This crossbar ties a drone's landing legs to its body. Two lengthwise aluminium tubes cross its top, 121 mm either side of its middle, and the legs' mounting plates press on its underside, 20 mm below those tubes. Each plate takes four M8 screws: two 175 mm out, at 5 mm inboard and 25 mm outboard of the bar's centreline, and two 235 mm out, at 1 mm inboard and 21 mm outboard. In a hard landing each leg pushes up with 1,250 N, 228 mm out.

At each end it carries one end of a 13 kg battery box, on two M6 screws in the inboard side, 229 and 248 mm out, at mid-height. A floor panel is screwed to the underside with M6, 95 mm out and 25 mm inboard. On top, an M5 cable clip sits 56 mm out and 15 mm outboard. It lives outdoors; six a year.

The leg's push acts 107 mm outside the tube that holds the bar, which gives 134 N m. The height is fixed at 20 mm, so strength has to come from width. An 80 x 20 x 2.5 mm box tube in 6061 sees about 47 MPa at its floor screw holes. A 30 x 20 x 2 mm one would see about 127 MPa even without holes, more than welded 6061 holds, and has no room for the leg screws.

At 538 mm long it reaches just past the outer box screws. The bar is sawn square, welded to the two tubes, and drilled only afterwards in a jig, because welding would pull the holes out of line.

M8 screws would crush a hollow bar. Their holes are therefore 9 mm through the bottom wall and 14 mm through the top, so a sleeve can drop in and bear on the far wall. The box, floor and clip screws get holes for blind rivet nuts, as nobody can reach inside.

The part in build123d (millimetres):

```python
"""Leg bearer."""

import math
from typing import NamedTuple
from build123d import *

class BoxTube(NamedTuple):
    w: float
    h: float
    wall: float
    r: float


BOTH = (1, -1)
ON_FLOOR = (Align.CENTER, Align.CENTER, Align.MIN)
CLEAR = {3: 3.4, 4: 4.5, 5: 5.5, 6: 6.6, 8: 9}
RIVET_NUT = {4: (6, 9, 1, 10, 4.5), 5: (7, 10, 1, 12, 5.5), 6: (9, 13, 1.5, 14, 6.5)}  # hole, head, head height, body, thread
SLEEVE_HOLE = {6: 10, 8: 14}  # crush sleeves in bolted box tubes
CLIP_SCREW_X, CLIP_Y = 56, 665  # P-clips of the upper motors' feeds
BEARER = BoxTube(30, 20, 2, 3)
LEG_BEARER = BoxTube(80, 20, 2.5, 3)
RACK_BEARER_LENGTH = 538
MIDDLE_BEARER_Y, LEG_BEARER_Y = 115, 650
LEG_Y = 660
LEG_BOLTS = [(175, LEG_Y + way * 15) for way in BOTH]  # M8 with nuts
LEG_SCREWS = [(235, LEG_Y + way * 11) for way in BOTH]  # M8, tapped inside the leg's bore
BOX_X = 201
SHIM_T = 1.5  # picked from 0.5 to 3 to suit the welded truss
BOX_FROM = MIDDLE_BEARER_Y + BEARER.w / 2 + RIVET_NUT[6][2] + SHIM_T
BOX_TO = LEG_BEARER_Y - LEG_BEARER.w / 2 - RIVET_NUT[6][2] - SHIM_T
BOX_Y = (BOX_FROM + BOX_TO) / 2
HANGER_DEPTHS = (28, 47)  # M6 into the bearers
FLOOR_SCREW_X, FLOOR_SCREW_Y = 95, (MIDDLE_BEARER_Y, 625)
HANGER_X = [side * (BOX_X + depth) for side in BOTH for depth in HANGER_DEPTHS]


def drill(points, along, d, depth):
    """Holes in the piece in hand, from each point along a direction."""
    with Locations(*[Plane(point, z_dir=along) for point in points]):
        Cylinder(d / 2, depth, align=ON_FLOOR, mode=Mode.SUBTRACT)


def box_tube(section, length):
    with BuildPart() as tube:
        with BuildSketch(Plane.YZ):
            RectangleRounded(section.w, section.h, section.r)
            RectangleRounded(section.w - 2 * section.wall, section.h - 2 * section.wall, section.r - section.wall, mode=Mode.SUBTRACT)
        extrude(amount=length / 2, both=True)
    return tube.part


def rack_holes(section, y, floor_y):
    """For the rivet nuts of the battery boxes and of the floor: points, direction, diameter, depth."""
    facing = math.copysign(1, BOX_Y - y)
    return [([(x, facing * section.w / 2, 0) for x in HANGER_X], (0, -facing, 0), RIVET_NUT[6][0], section.wall + 4),
            ([(side * FLOOR_SCREW_X, floor_y - y, -section.h / 2) for side in BOTH], (0, 0, 1), RIVET_NUT[6][0], section.wall + 4)]


LEG_BEARER_BOLTS = [(side * x, y - LEG_BEARER_Y, LEG_BEARER.h / 2) for side in BOTH for x, y in LEG_BOLTS + LEG_SCREWS]
LEG_BEARER_HOLES = [*rack_holes(LEG_BEARER, LEG_BEARER_Y, FLOOR_SCREW_Y[1]),
                    ([(side * CLIP_SCREW_X, CLIP_Y - LEG_BEARER_Y, LEG_BEARER.h / 2) for side in BOTH], (0, 0, -1), RIVET_NUT[5][0], LEG_BEARER.h / 2),
                    (LEG_BEARER_BOLTS, (0, 0, -1), CLEAR[8], LEG_BEARER.h + 4), (LEG_BEARER_BOLTS, (0, 0, -1), SLEEVE_HOLE[8], LEG_BEARER.h / 2)]

with BuildPart() as bar:
    add(box_tube(LEG_BEARER, RACK_BEARER_LENGTH))
    for holes in LEG_BEARER_HOLES:
        drill(*holes)

result = bar.part
```
